On a robot arm's hand controller, a two-plate link swings 180 degrees on a fixed post and carries a finger at its far end; this is the rear plate. The datum is the middle of its inner face, pivots at x = ±30, z toward the front plate.

At x = -30 the post fills z = 0.1 to 7.1, and the front plate needs a further 0.3 mm gap there. The post's rear boss is 15 mm across and 2 mm high, with an 8 mm bore, and has end stops beside it out to 9.9 mm radius. A potentiometer's 3.17 mm shaft, with a flat leaving 2.4 mm, reaches z = -3.3 and must turn with the link without play.

At x = 30 the finger's 20 mm hub reaches z = -1.5, and a felt on it needs a smooth face at z = -1.8. A 0.8 mm sensor ribbon runs along the link. The front plate is held by a 2.9 x 9.5 mm screw. Indoors, 100 a year.

Both pivots depend on the distance between the plates, so the spacer is printed in one with this plate: 7.4 mm high, which is the 7 mm post plus 0.1 and 0.3 mm of gap. The screw can then be tightened home without changing the friction. Two 2.6 mm pegs on the spacer locate the front plate, and its slanted side and corner stop the finger.

At the post, a 7.7 mm journal runs in the 8 mm bore and takes the hand's force. The shaft's hole goes right through plate and journal, so the shaft can't bottom, and two crush ribs press flat against flat to remove play. A lug 1.8 mm high meets the post's stops at both ends.

The finger's hub turns in a rebate 1.8 mm deep, whose floor is the felt's rubbing face. The ribbon crosses the spacer in a groove 2.6 mm wide. The material is PLA, printed on the flat outer face with everything else upward.

CAD program (FreeCAD, mm):

```python
"""Link back."""

import FreeCAD as App
import Part
from FreeCAD import Vector
import math

FIT = 0.15  # a side, where a printed pocket locates a part
CRUSH, CRUSH_RIB_D = 0.15, 1.4  # by which each crush rib is tight, so that it takes up the scatter of a print
LEAD_IN = 0.4
PILOT = 0.8  # pilot hole of a tapping screw, times its diameter
CASE_SCREW = (2.9, 9.5, 5.5, 2.4)
POT_SHAFT_D = 3.17
POT_FLAT = 2.4
SHAFT_RIB_ANGLE = 125
BLADE_T, BLADE_W, RUB_GAP, FELT_GAP = 5, 20, 0.1, 0.3
BOSS_H = 2
JOURNAL_D = 8
JOURNAL_PLAY = 0.3
JOURNAL_LEAD = 0.3
MAST_LEAN = 60
LINK_L = 60
LINK_WAIST = (12.8, 12, 20)
LINK_GAP = FELT_GAP + BLADE_T + BOSS_H + RUB_GAP
SPACER = [(-6.5, -BLADE_W / 2), (15, -BLADE_W / 2), (15, -1), (8.5, BLADE_W / 2), (-6.5, BLADE_W / 2)]  # its slant and its corner stop the finger
PEG_D, PEG_H, PEGS = 2.6, 2.4, [(11.8, -7.2), (7.6, 4)]
LINK_WAY_Y, LINK_WAY_W, LINK_WAY_DEEP = -3.9, 2.6, 1.4
STOP_R, STOP_ARC, STOP_H = (7.8, 9.9), 35, 1.8
FINGER_HUB = 1.8
REBATE_SQUARE = 11  # blunts the two points of the rebate for the finger's hub


def polar(radius, angle):
    return Vector(radius * math.cos(math.radians(angle)), radius * math.sin(math.radians(angle)), 0)


def both_sides(point):
    return [Vector(point.x, -point.y, 0), Vector(point.x, point.y, 0)]


def waisted(length, width, corner, waist, ease):
    """The outline of a link, about its middle."""
    narrow, short, long = waist
    half = [(length / 2, width / 2), (long / 2, width / 2), (short / 2, narrow / 2)]
    top = half + [(-x, y) for x, y in reversed(half)]
    points = [Vector(x, y, 0) for x, y in top + [(x, -y) for x, y in reversed(top)]]
    arcs = []
    for i, point in enumerate(points):
        before = (points[i - 1] - point).normalize()
        after = (points[(i + 1) % len(points)] - point).normalize()
        radius = ease if abs(point.x) < long else corner
        angle = before.getAngle(after) / 2
        setback = radius / math.tan(angle)
        middle = point + (before + after).normalize() * (radius / math.sin(angle) - radius)
        arcs.append(Part.Arc(point + before * setback, middle, point + after * setback))
    edges = []
    for arc, following in zip(arcs, arcs[1:] + arcs[:1]):
        edges += [arc.toShape(), Part.makeLine(arc.EndPoint, following.StartPoint)]
    return Part.Face(Part.Wire(edges))


def d_outline(play=0.0):
    """The section of a trimmer's shaft, its flat toward +x; the play is on the round side only."""
    radius = POT_SHAFT_D / 2 + play
    x = POT_FLAT - POT_SHAFT_D / 2
    y = math.sqrt(radius**2 - x**2)
    arc = Part.Arc(Vector(x, y, 0), Vector(-radius, 0, 0), Vector(x, -y, 0)).toShape()
    flat = Part.makeLine(Vector(x, -y, 0), Vector(x, y, 0))
    return Part.Face(Part.Wire([arc, flat]))


def shaft_hole(depth):
    """The hole that is pressed on a trimmer's shaft, from its mouth at z = 0 downward; two crush ribs hold flat against flat."""
    hole = d_outline(FIT).extrude(Vector(0, 0, -depth))
    for rib in both_sides(polar((POT_SHAFT_D + CRUSH_RIB_D) / 2 - CRUSH, SHAFT_RIB_ANGLE)):
        hole = hole.cut(Part.makeCylinder(CRUSH_RIB_D / 2, depth, rib - Vector(0, 0, depth)))
    mouth = Part.makeCone(
        POT_FLAT - POT_SHAFT_D / 2 - FIT,
        POT_SHAFT_D / 2 + FIT + JOURNAL_LEAD,
        2 * LEAD_IN,
        Vector(0, 0, -2 * LEAD_IN),
    )
    return hole.fuse(mouth)


def journal(height):
    """The hub that runs in a boss, standing on z = 0."""
    hub = Part.makeCylinder((JOURNAL_D - JOURNAL_PLAY) / 2, height)
    return hub.makeChamfer(JOURNAL_LEAD, [e for e in hub.Edges if e.CenterOfMass.z > height - 0.01])


def stop_lug(angle, arc, radii=STOP_R):
    start, end = angle - arc / 2, angle + arc / 2
    inner, outer = (Part.Arc(polar(r, start), polar(r, angle), polar(r, end)).toShape() for r in radii)
    first = Part.makeLine(polar(radii[0], start), polar(radii[1], start))
    last = Part.makeLine(polar(radii[1], end), polar(radii[0], end))
    return Part.Face(Part.Wire([first, outer, last, inner]))


def link_outline():
    return waisted(LINK_L + BLADE_W, BLADE_W, BLADE_W / 2 - 0.5, LINK_WAIST, 1.5)


plate = link_outline().extrude(Vector(0, 0, -BLADE_T))
plate = plate.makeChamfer(LEAD_IN, [e for e in plate.Edges if e.CenterOfMass.z < -BLADE_T + 0.01])

# rebate for the finger's hub
plate = plate.cut(Part.makeCylinder(BLADE_W / 2 + LEAD_IN, FINGER_HUB, Vector(LINK_L / 2, 0, -FINGER_HUB)))
plate = plate.cut(
    Part.makeBox(REBATE_SQUARE, BLADE_W, FINGER_HUB, Vector((LINK_L - REBATE_SQUARE) / 2, -BLADE_W / 2, -FINGER_HUB))
)
plate = plate.removeSplitter()

spacer = Part.Face(Part.makePolygon([Vector(x, y, 0) for x, y in SPACER + SPACER[:1]]))
spacer = spacer.extrude(Vector(0, 0, LINK_GAP)).common(link_outline().extrude(Vector(0, 0, LINK_GAP)))
plate = plate.fuse(spacer).removeSplitter()

for x, y in PEGS:
    plate = plate.fuse(Part.makeCylinder(PEG_D / 2, PEG_H, Vector(x, y, LINK_GAP)))
plate = plate.makeChamfer(LEAD_IN, [e for e in plate.Edges if e.CenterOfMass.z > LINK_GAP + PEG_H - 0.01])
plate = plate.cut(Part.makeCylinder(PILOT * CASE_SCREW[0] / 2, CASE_SCREW[1], Vector(0, 0, LINK_GAP - CASE_SCREW[1])))
plate = plate.cut(
    Part.makeBox(
        LINK_L,
        LINK_WAY_W,
        LINK_WAY_DEEP,
        Vector(-LINK_L / 2, LINK_WAY_Y - LINK_WAY_W / 2, LINK_GAP - LINK_WAY_DEEP),
    )
)

lug = stop_lug(MAST_LEAN - 90, STOP_ARC).extrude(Vector(0, 0, STOP_H))
plate = plate.fuse(lug.translated(Vector(-LINK_L / 2, 0, 0)))
plate = plate.fuse(journal(BOSS_H).translated(Vector(-LINK_L / 2, 0, 0)))
plate = plate.cut(shaft_hole(BOSS_H + BLADE_T).translated(Vector(-LINK_L / 2, 0, BOSS_H)))

result = plate.removeSplitter()
Part.show(result)
```
